Needed: 120 sockets a year, each to hold a drone's removable arm. The arm is a carbon tube of 35 mm diameter, and 120 N of rotor thrust acts 388 mm beyond the outer of two mounting blocks. Measure along the arm from the middle of the inner block. Both blocks are 8 mm thick with 37.56 mm bores, at 0 and 60 mm, each with a 3 mm pin from above. The tube's end piece stops at 4 mm, on its 34.6 mm rim. An M4 screw from above locks it at 11 mm, and the tube has a drain hole below at 18 mm. A clamp collar with the same bore as the blocks, 10 mm wide, sits at 82 mm. Inward of the stop, a connector holder of 32.8 mm diameter, with a 29.4 mm neck, must be held from falling out inward. Rain gets in.

Thrust bends the socket with 120 N x 388 mm = 46.6 N·m at the outer block. A tube of 37.5 mm outside and 35.1 mm inside sees 39 MPa there even if the arm takes nothing. 6061 has ample margin, also round the pin hole.

All main surfaces are round and share one axis, so it is turned from bar, 96 mm long. Between the blocks the outside grows to 38.3 mm. These two shoulders set the blocks' spacing while the adhesive cures.

The bore leaves 0.1 mm for sliding. To close it, the collar must shorten the circumference by 0.3 mm, and a slit 2.6 mm wide in the underside of the mouth allows that.

The bore steps down to 33 mm at the stop, and to 30 mm at the inner end, where a lip holds the connector holder. The lock screw's hole is a slot 4.9 mm long, so only the stop sets the arm's depth. A 4 mm drain meets the tube's own.

CAD program (FreeCAD, mm):

```python
"""Arm socket. Bonded and pinned in both root blocks; the ferrule stops on its floor, and the collar draws its slit mouth shut on the arm.
z = 0 is its inner end, 8 mm inward of the inner block's middle; z runs outward along the arm, and +Y is up. The negative places below are measured from the rotors' axis."""

import FreeCAD as App
import Part
from FreeCAD import Vector

PIN_HOLE = 3.03
EDGE = 0.3
LEAD_IN = 0.5
TUBE_BORE = 33
TUBE_ROOT = -443
LIP_T = 1
FERRULE_L = 10
BLOCK_AT = (-448, -388)
BLOCK_T = 8
SOCKET_ROOT, SOCKET_MOUTH = -456, -360
SOCKET_D = 37.5
SOCKET_LAND = 38.3
SOCKET_BORE = 35.1
SLIT_W, SLIT_L = 2.6, 20
SOCKET_LIP, SOCKET_LIP_BORE = 1.5, 30  # the shoulder for the receptacle's holder
LOCK_AT = TUBE_ROOT + 6
LOCK_HOLE = 4.1
LOCK_SLOT = 4.9
TUBE_DRAIN_AT = TUBE_ROOT + FERRULE_L + 3
DRAIN_D = 4
UP = Vector(0, 1, 0)
DOWN = Vector(0, -1, 0)


def turned(profile):
    """A round solid from (radius, z) points."""
    points = [Vector(r, 0, z) for r, z in profile]
    face = Part.Face(Part.makePolygon(points + points[:1]))
    return face.revolve(Vector(0, 0, 0), Vector(0, 0, 1), 360)


def slot(low, high, width, direction):
    """A slot along z, from the axis out through the wall; low and high are the centres of its round ends."""
    r = width / 2
    edges = [
        Part.LineSegment(Vector(r, 0, low), Vector(r, 0, high)).toShape(),
        Part.Arc(Vector(r, 0, high), Vector(0, 0, high + r), Vector(-r, 0, high)).toShape(),
        Part.LineSegment(Vector(-r, 0, high), Vector(-r, 0, low)).toShape(),
        Part.Arc(Vector(-r, 0, low), Vector(0, 0, low - r), Vector(r, 0, low)).toShape(),
    ]
    return Part.Face(Part.Wire(edges)).extrude(direction * SOCKET_D)


SOCKET_L = SOCKET_MOUTH - SOCKET_ROOT
SOCKET_SHOULDERS = (BLOCK_AT[0] + BLOCK_T / 2 - SOCKET_ROOT, BLOCK_AT[1] - BLOCK_T / 2 - SOCKET_ROOT)
SOCKET_FLOOR = TUBE_ROOT - LIP_T - SOCKET_ROOT

seat, land, bore, stop = SOCKET_D / 2, SOCKET_LAND / 2, SOCKET_BORE / 2, TUBE_BORE / 2
(a, b), lip = SOCKET_SHOULDERS, SOCKET_LIP_BORE / 2
body = turned([(lip + LEAD_IN, 0), (seat - LEAD_IN, 0), (seat, LEAD_IN), (seat, a), (land, a), (land, b), (seat, b), (seat, SOCKET_L - EDGE), (seat - EDGE, SOCKET_L),
               (bore + LEAD_IN, SOCKET_L), (bore, SOCKET_L - LEAD_IN), (bore, SOCKET_FLOOR), (stop, SOCKET_FLOOR), (stop, SOCKET_LIP), (lip, SOCKET_LIP), (lip, LEAD_IN)])

# the slit runs out past the mouth
socket = body.cut(slot(SOCKET_L - SLIT_L, SOCKET_L + SLIT_W, SLIT_W, DOWN))

lock_z = LOCK_AT - SOCKET_ROOT
lock_half = (LOCK_SLOT - LOCK_HOLE) / 2
socket = socket.cut(slot(lock_z - lock_half, lock_z + lock_half, LOCK_HOLE, UP))

for at in BLOCK_AT:
    socket = socket.cut(Part.makeCylinder(PIN_HOLE / 2, SOCKET_D, Vector(0, 0, at - SOCKET_ROOT), UP))
socket = socket.cut(Part.makeCylinder(DRAIN_D / 2, SOCKET_D, Vector(0, 0, TUBE_DRAIN_AT - SOCKET_ROOT), DOWN))

result = socket
Part.show(result)
```
